- Job: closes one end of a rectangular floor frame under a palletizing robot. Two such frames lie one above the other.
- Datum: the middle of the member's length, on its centreline.
- At each end a side member, 80 mm square, leaves at a right angle. The side members' outer faces are 540 mm from the datum, and all faces are flush at the corner.
- Posts 80 mm square stand between the two frames, centred at 0 and ±500 mm.
- The lower pair of members lies on flat floor plates, and a flat plate lies on one of the upper pair.
- Worst load: 13 kN down or up at ±285 mm, where beams under the robot's feet meet it.
- Indoors, dusty; no open pockets that collect dirt.
- 800 a year.

The member has to turn two corners flush with 80 mm neighbours and carry 13 kN between posts 500 mm apart. I saw it from 80 mm square tube in S235, which welds readily and needs no tooling.

The wall is 4 mm. The load sits 285 mm from one post and 215 mm from the next, so the moment is 13 × 0.285 × 0.215 / 0.5 = 1.6 kN m. The section's 28.3 cm³ then sees about 56 MPa, well below the steel's 235.

Both ends are mitred at 45°, which makes the outer side 1,080 mm long and the inner one 920. A square cut would leave a tube mouth open at each corner and need a cap; the mitre closes both tubes with one weld. Paint goes on after welding.

The part in CadQuery (millimetres):

```python
"""End tube."""

import cadquery as cq

FRAME_WIDTH = 1080
TUBE = 80
TUBE_WALL = 4
TUBE_R = 2

wide = TUBE
high = TUBE
length = FRAME_WIDTH
wall = TUBE_WALL

bore = (
    cq.Workplane("XY")
    .box(length, wide - 2 * wall, high - 2 * wall)
    .edges("|X")
    .fillet(TUBE_R)
)

mitre = (
    cq.Workplane("XY")
    .polyline([
        (side * (length / 2 - wide / 2 + y), y)
        for side, y in ((1, -wide), (1, wide), (-1, wide), (-1, -wide))
    ])
    .close()
    .extrude(high, both=True)
)

tube = (
    cq.Workplane("XY")
    .box(length, wide, high)
    .edges("|X")
    .fillet(wall + TUBE_R)
    .cut(bore)
    .intersect(mitre)
)

result = tube
```
